This wheel shows the units of a pipette's set volume, holds the setting in steps of 0.5 µL and works the tens carry. A 6 mm steel hexagon spindle turns it, one turn for 10 µL, counter-clockwise from above for more, and slides up to 11.3 mm through it; heights count from its seat, a fixed ring 7.2 to 9 mm across in a 14 mm wide bay with its ceiling at 9.6 mm. A click ring at 6.4 mm, 2.8 mm thick with an 8.9 mm bore, presses a 45° boss down at 6 mm radius, with 0.6 N in a notch and 1.6 N when lifted 0.5 mm, while a nylon pinion 8.4 mm off the axis, 126° counter-clockwise from the reading window seen from above (eight teeth, module 0.6, 25°), reaches up to 0.8 mm, every second tooth to 1.85 mm, with a 3.1 mm hub above, and must turn 90° once per turn, between 9 and 0, and stay locked otherwise. Yearly quantity: 50,000.

Three jobs are stacked on one acetal moulding, which slides on steel and meshes with nylon without wearing quickly.

- **Carry:** two teeth, 18° apart, move the pinion by two of its eight teeth, which is 90°. Above 1.05 mm a rim of 6.45 mm radius runs round the rest of the wheel. The pinion's long teeth ride on it and can't turn until the gap between the carry teeth arrives.
- **Drum:** 13.4 mm across and 4 mm high, with ten marks and ten half marks. It clears the pinion's hub by 0.15 mm. The marks are all alike and can't show the units alone, so the figures 0 to 9 are laser-marked, 2 mm high, in the 2.4 mm between the ten long marks and the notches. At 24 µL, 4 is over the mark at the window, and the rest rise clockwise seen from above. This puts 6 over the middle of the carry gap, by which the marking fixture locates the wheel. The figures lie on their sides, their tops pointing clockwise, so that the setting reads from the tip upward: the tens drum is below this one, and upright figures would show 24 as 42, read from the top. The tens drum's designer is asked to lay its figures the same way. Plain acetal marks faintly, so the wheel is moulded in a black laser-marking grade, on which the figures come out light.
- **Click:** 20 V notches in the drum's top edge give 18°, or 0.5 µL, each. Lifting the boss over a 45° flank takes about 1.6 N × 6 mm = 10 N mm before friction.
- **Hub:** it lengthens the hexagon hole to 8.1 mm, lead-in included. With 0.06 mm of play the spindle can turn 1° each way, or 0.03 µL.

A groove between hub and drum avoids a thick section that would sink.

The part in CadQuery (millimetres):

```python
"""Units wheel, drawn at 24 µL with the reading window toward -Y."""

from math import acos, cos, pi, radians, sin, tan
import cadquery as cq

UL_A_TURN = 10
UL_SET = 24
UL_CLICK = 0.5
GUIDE_D = 7.2
HEX = 6
HEX_PLAY = 0.06
MODULE = 0.6
WHEEL_TEETH = 20
PRESSURE = 25
BACKLASH = 0.12
WHEEL_TIP = 6.45
DRUM_R = 6.7
HUB_D = 8.6
PINION_ANGLE = 36
DRUM_H = 4
TICK = 1
LAYER = 1.05
CLICK_R = 6
CLICK_DEPTH = 0.5
BOSS_LAND = 0.2


def tooth(teeth, tip):
    """One stub involute tooth on the x axis, drawn in to its wheel's hub."""
    pitch = MODULE * teeth / 2
    base, root = pitch * cos(radians(PRESSURE)), pitch - 1.1 * MODULE

    def involute(r):
        a = acos(min(base / r, 1))
        return tan(a) - a

    def angle(r):
        return pi / (2 * teeth) - BACKLASH / (4 * pitch) + involute(pitch) - involute(r)

    low, high = [
        [(r * cos(angle(r)), s * r * sin(angle(r))) for r in (root - 0.2, base, (base + tip) / 2, tip)]
        for s in (-1, 1)
    ]
    return (
        cq.Workplane("XY")
        .moveTo(*low[0])
        .lineTo(*low[1])
        .threePointArc(low[2], low[3])
        .lineTo(*high[3])
        .threePointArc(high[2], high[1])
        .lineTo(*high[0])
        .close()
    )


def root_radius(teeth):
    return MODULE * (teeth / 2 - 1.1)


def ticks(z, count, length):
    """Engraved marks on a drum's lower edge, clear of the figures."""
    return (
        cq.Workplane("XY", origin=(0, 0, z))
        .polarArray(DRUM_R + 0.1, -90, 360, count)
        .circle(0.3)
        .extrude(length)
    )


pitch, drum = 360 / WHEEL_TEETH, 2 * LAYER
carry = PINION_ANGLE - (9.5 - UL_SET % 10) * 36  # the gap passes the pinion between 9 and 0
sides = [carry + s * pitch / 2 for s in (-1, 1)]

# locking rim
gap = (
    cq.Workplane("XY", origin=(0, 0, LAYER))
    .polyline([(0, 0), *((8 * cos(radians(a)), 8 * sin(radians(a))) for a in sides)])
    .close()
    .extrude(LAYER)
)
rim = cq.Workplane("XY", origin=(0, 0, LAYER)).circle(WHEEL_TIP).extrude(LAYER).cut(gap)

# carry teeth
gear = cq.Workplane("XY").circle(root_radius(WHEEL_TEETH)).extrude(drum)
for a in sides:
    gear = gear.union(tooth(WHEEL_TEETH, WHEEL_TIP).extrude(drum).rotate((0, 0, 0), (0, 0, 1), a))

body = (
    cq.Workplane("XZ")
    .polyline([
        (0, drum),
        (DRUM_R, drum),
        (DRUM_R, drum + DRUM_H),
        (5.35, drum + DRUM_H),
        (5.3, drum + 1.2),
        (HUB_D / 2, drum + 1.2),
        (HUB_D / 2, drum + DRUM_H + 2),
        (0, drum + DRUM_H + 2),
    ])
    .close()
    .revolve(360, (0, 0), (0, 1))
)

# The figures are laser-marked, not modelled: 4 faces -Y, 6 is over the carry gap
wheel = (
    rim.union(gear)
    .union(body)
    .cut(ticks(drum, 10, TICK))
    .cut(ticks(drum, 20, TICK / 2))  # half marks
    .cut(cq.Workplane("XY").polygon(6, (HEX + HEX_PLAY) / cos(pi / 6)).extrude(10))
    .cut(cq.Workplane(obj=cq.Solid.makeCone(GUIDE_D / 2, HEX / 2, 0.6)))  # leads the hexagon in
)

# V notches of the click
floor = drum + DRUM_H - CLICK_DEPTH - BOSS_LAND / 2 - 0.02
depth = CLICK_DEPTH + BOSS_LAND
notch = (
    cq.Workplane("YZ", origin=(CLICK_R - 1, 0, floor))
    .polyline([(0, 0), (depth, depth), (-depth, depth)])
    .close()
    .extrude(2)
)
clicks = round(UL_A_TURN / UL_CLICK)
for i in range(clicks):
    wheel = wheel.cut(notch.rotate((0, 0, 0), (0, 0, 1), 360 * i / clicks))

result = wheel
```
